Halfway up the swinging lower arm of a welding robot, a 32 mm conduit and a 15 mm welding cable must stay close to the arm yet slide lengthwise. The arm has a flat pad, about 116 mm across and 103 mm along the cables, with four M6 threads at ±47 across and ±38 along from its centre. Measured from that centre, the conduit's axis lies 7 mm to one side and 26 mm above the pad, and the cable's 16 mm to the other side and 12.5 mm above. A plastic liner needs at least 3 mm round both. Expect spatter and knocks from jigs, but little load. 300 a year.

A hat of 2.5 mm steel sheet withstands spatter and knocks, and laser and press brake make it without tooling. Six bends form it: two at the feet and four that give the crown 45° corners. Outside it is 60 mm wide and 48 mm high, so 55 x 45.5 mm remain inside. That leaves 3.5 mm above the conduit and 4 mm beside the cable for the liner. The feet reach 56 mm to either side and put the screw heads 12 mm clear of the walls, where a key reaches them. They are 100 mm long, to take holes 76 mm apart, and the flanks narrow to 62 mm at the crown. Inner bend radii equal the sheet's thickness. The holes are 6.6 mm for M6. Tumbling takes off the laser's burr before powder coating.

CAD program (CadQuery, mm):

```python
"""Conduit guide. A bent hat with faceted corners, over the liner: feet on z = 0, the conduit along y."""

import math
import cadquery as cq


def four(u, v, at=(0, 0)):
    """The corners of a rectangle."""
    return [(at[0] + a * u, at[1] + b * v) for a, b in ((1, 1), (-1, 1), (-1, -1), (1, -1))]


CLEAR = {3: 3.4, 4: 4.5, 5: 5.5, 6: 6.6, 8: 9, 10: 11}
GUIDE_T = 2.5
GUIDE_HALF = 30
GUIDE_H = 48
GUIDE_FOOT = 56
GUIDE_TOP_L = 62
GUIDE_FOOT_L = 100
GUIDE_FACET, GUIDE_SCREWS = 12, four(47, 38)
GUIDE_FLANK = [(GUIDE_TOP_L / 2, GUIDE_H - GUIDE_FACET - 3), (GUIDE_FOOT_L / 2, 14)]  # the flank's edge: half its length, and height


def guide_section(inset, foot):
    """The hat's block, so far inside its outer face; its sides go down past foot."""
    t = GUIDE_T
    side, top, back = GUIDE_HALF - 2 * t, GUIDE_H - 2 * t, GUIDE_FACET - 2 * t * math.tan(math.pi / 8)
    bends = [(side, foot), (side, top - back), (side - back, top)]
    return (
        cq.Workplane("XZ")
        .polyline(bends + [(-x, z) for x, z in bends[::-1]])
        .close()
        .offset2D(2 * t - inset)
        .extrude(GUIDE_FOOT_L / 2, both=True)
    )


def guide_flanks():
    """The hat from the side: its flanks narrow toward the top."""
    edge = [(GUIDE_FOOT_L / 2, 0), *GUIDE_FLANK[::-1], (GUIDE_TOP_L / 2, GUIDE_H)]
    return (
        cq.Workplane("YZ")
        .polyline(edge + [(-y, z) for y, z in edge[::-1]])
        .close()
        .extrude(GUIDE_FOOT, both=True)
    )


t, half = GUIDE_T, GUIDE_HALF
feet = cq.Workplane("XY").box(2 * GUIDE_FOOT, GUIDE_FOOT_L, t, centered=(True, True, False))
guide = (
    guide_section(0, -10)
    .union(feet)
    .cut(guide_section(t, -10))
    .intersect(guide_flanks())
)

for x, z, radius in ((half, t, t), (half - t, 0, 2 * t)):
    guide = (
        guide.edges("|Y")
        .filter(lambda e: abs(abs(e.Center().x) - x) < 0.01 and abs(e.Center().z - z) < 0.01)
        .fillet(radius)
    )

screws = cq.Workplane("XY").pushPoints(GUIDE_SCREWS).circle(CLEAR[6] / 2).extrude(t)
result = guide.cut(screws)
```
